The operator of a small electric screwdriver sets its torque by turning this part, which loads the clutch spring. It runs on the driver's nose: from the front end, 14.5 mm of M20 x 1 thread, then a 20.4 mm shoulder at 16 mm. The spring is 25.2 mm outside; its front end must be set anywhere from 8 to 16 mm behind the nose's end, where it pushes with 19 to 72 N. Its rear end bears on a ring 30.5 mm wide, 36 mm behind the nose's end, that jumps 0.9 mm forward at each trip and must stay free. The setting has to hold against vibration and be locked with a small key. One goes in each of 300 drivers a year.

Fingers turn this nut and a spring pushes on it, so I make it a knurled sleeve, turned from free-cutting steel and blackened. It is 28 mm across and 26.5 mm long.

The first 8.5 mm is threaded M20 x 1, so one turn moves the spring's seat by 1 mm and the whole range takes 8 turns. The end of the thread is also the spring's seat, and it meets the nose's shoulder at the tightest setting. The nut's rear edge then stands 34 mm behind the nose's end, which leaves over 1 mm to the ring even when it jumps.

Behind the thread the bore is 25.7 mm, 0.25 mm clear of the spring all round, with 1.15 mm of wall outside it. An M3 hole, 5.5 mm from the front, goes through the 4 mm of solid wall for a soft-tipped set screw, which locks the setting without marking the nose's thread.

The part in CadQuery (millimetres):

```python
"""Torque nut. Its own front end, not the nose's, lies on z = 0, and z points to the rear. The lathe knurls it over its length; it is drawn smooth."""

import cadquery as cq

LOCK_SCREW = 3
EDGE = 0.5
NOSE_D = 20
TORQUE_NUT_D = 28
TORQUE_NUT_L = 26.5
TORQUE_NUT_THREAD_L, TORQUE_NUT_BORE = 8.5, 25.7
TORQUE_LOCK_AT = 5.5

nut = (
    cq.Workplane("XY")
    .circle(TORQUE_NUT_D / 2)
    .extrude(TORQUE_NUT_L)
    .faces("<Z").edges().chamfer(1.5)
    .faces(">Z").edges().chamfer(EDGE)
    .faces(">Z").workplane(origin=(0, 0, 0))
    .hole(TORQUE_NUT_BORE, TORQUE_NUT_L - TORQUE_NUT_THREAD_L)
    .faces(">Z").edges(cq.selectors.RadiusNthSelector(0)).chamfer(0.2)
    .faces(">Z").workplane(origin=(0, 0, 0))
    .hole(NOSE_D)
)

lock_hole = (
    cq.Workplane("YZ", origin=(0, 0, TORQUE_LOCK_AT))
    .circle(LOCK_SCREW / 2)
    .extrude(TORQUE_NUT_D)
)

result = nut.cut(lock_hole)
```
